- Joins a carbon-fibre tube, 28 mm outside, to a steel stud at each end of a picking robot's forearm rods.
- From the stud's shoulder, its plain tail runs 17 mm in and is 13.8 mm across. The tube's end starts 19 mm in.
- A 5 mm cross pin passes through the stud's tail, 9 mm from the shoulder. The pin is 32 mm long.
- Tube and stud must be in line.
- Pull and push reverse every cycle: up to 1.2 kN if one rod of a pair takes it all.
- Dusty air, occasional splashes.
- Needed: 1200 a year.

Both joints are round and must share an axis, so the sleeve is turned from 6061 bar with a stepped bore. It is bonded to tube and stud: screws would cut the tube's fibres.

The tube's seat is 28.2 mm, for a glue line of 0.1 mm. Nothing in the seat centres the tube, so the epoxy needs 0.08 mm glass beads to keep the carbon off the metal all round. The seat is 44 mm deep, of which the tube fills 43. At 1.2 kN the bond sees 1200 / (π x 28 x 43) = 0.3 MPa. The stud's bore is 14.02 mm, again about 0.1 mm round the tail, and 18 mm long. Its bond sees about 1.6 MPa, and the cross pin backs it up. The pin's hole is reamed 0.02 mm under 5 mm, so that the sleeve grips it.

The step between the bores gives the tube 1 mm of end play, which lets a jig set the rod's length. The outside is 34 mm, enough to cover the pin and leave 2.9 mm round the tube. Total length is 62 mm.

The part in build123d (millimetres):

```python
"""Large sleeve. Z runs along the rod from the centre of the ball in its end; the stud's shoulder is at 90."""

import math
from types import SimpleNamespace as Sizes
from typing import NamedTuple
from build123d import *

LEAD_IN = 0.5
H7 = 0.02  # a seat over its nominal size
PRESS = 0.02  # a dowel's tight hole under its nominal size; a 5 mm m6 dowel adds 0.004 to 0.012
PITCH = {3: 0.5, 4: 0.7, 5: 0.8, 6: 1, 8: 1.25, 10: 1.5, 12: 1.75, 16: 2}


class Holes(NamedTuple):
    """Like holes. Each place is a mouth, with z out of the metal; kind is drill, flat, tap, ream or bore."""

    places: list
    d: float
    depth: float
    kind: str = "drill"
    through: bool = False
    fine: float = 0

    @property
    def pitch(self):
        return self.fine or PITCH[self.d]

    @property
    def pilot(self):
        """Diameter and depth of the drill that goes before a tap or a reamer."""
        if self.kind == "tap":
            return round(self.d - self.pitch + 0.01, 1), self.depth + (0 if self.through else math.ceil(2 * self.pitch))
        return math.floor(2 * self.d - 0.5) / 2 if self.d > 13 else round(self.d - 0.2, 1), self.depth + (0 if self.through else 0.5)


def facing(point, way):
    return Plane(origin=point, z_dir=way).location


LARGE = Sizes(bore=16, ball=28.6, wide=21, eye=40, eye_t=15, shank=64, thread_l=28, neck=22, af=22, hex_l=8, nut=14.8,
              stud=(42, 85), tail=14, sleeve=(90, 152), sleeve_d=34, seat=108, tube=28, pin=5, pin_l=32, pin_at=99, washer=(24, 10.5, 4), screw=10)
GLUE_GAP = 0.1
BELOW = (Align.CENTER, Align.CENTER, Align.MAX)


def sink(*groups):
    """Cuts holes into the part that is being built. Seats and reamed holes get a lead-in."""
    for holes in groups:
        with Locations(*holes.places):
            Cylinder(holes.d / 2, holes.depth, align=BELOW, mode=Mode.SUBTRACT)
            if holes.kind in ("tap", "ream") and not holes.through:
                Cylinder(holes.pilot[0] / 2, holes.pilot[1], align=BELOW, mode=Mode.SUBTRACT)
            if holes.kind in ("ream", "bore"):
                Cone(holes.d / 2, holes.d / 2 + LEAD_IN, LEAD_IN, align=BELOW, mode=Mode.SUBTRACT)


def revolved(profile, mode=Mode.ADD):
    """Turns a list of (diameter, z) about Z."""
    with BuildSketch(Plane.XZ) as section:
        Polygon(*anticlockwise([(d / 2, z) for d, z in profile]), align=None)
    revolve(section.sketch, Axis.Z, mode=mode)


def anticlockwise(points):
    area = sum(a[0] * b[1] - b[0] * a[1] for a, b in zip(points, points[1:] + points[:1]))
    return points if area > 0 else points[::-1]


def sleeve_cross_hole(rod):
    return Holes([facing((0, -rod.sleeve_d / 2, rod.pin_at), (0, -1, 0))], rod.pin - PRESS, rod.sleeve_d, "ream", True)


def sleeve_profiles(rod):
    """The outside, the tube's seat and the stud's bore."""
    (start, end), seat, tail = rod.sleeve, rod.tube + 2 * GLUE_GAP, rod.tail + H7
    outside = [(rod.sleeve_d - 2 * LEAD_IN, end), (rod.sleeve_d, end - LEAD_IN), (rod.sleeve_d, start + LEAD_IN), (rod.sleeve_d - 2 * LEAD_IN, start)]
    return outside, [(seat + 2 * LEAD_IN, end), (seat, end - LEAD_IN), (seat, rod.seat), (tail, rod.seat)], [(tail + 2 * LEAD_IN, start),
            (tail, start + LEAD_IN)]


rod = LARGE

outside, seat, bore = sleeve_profiles(rod)
with BuildPart() as part:
    revolved([*outside, *bore, *seat[::-1]])
    sink(sleeve_cross_hole(rod))

result = part.part
```
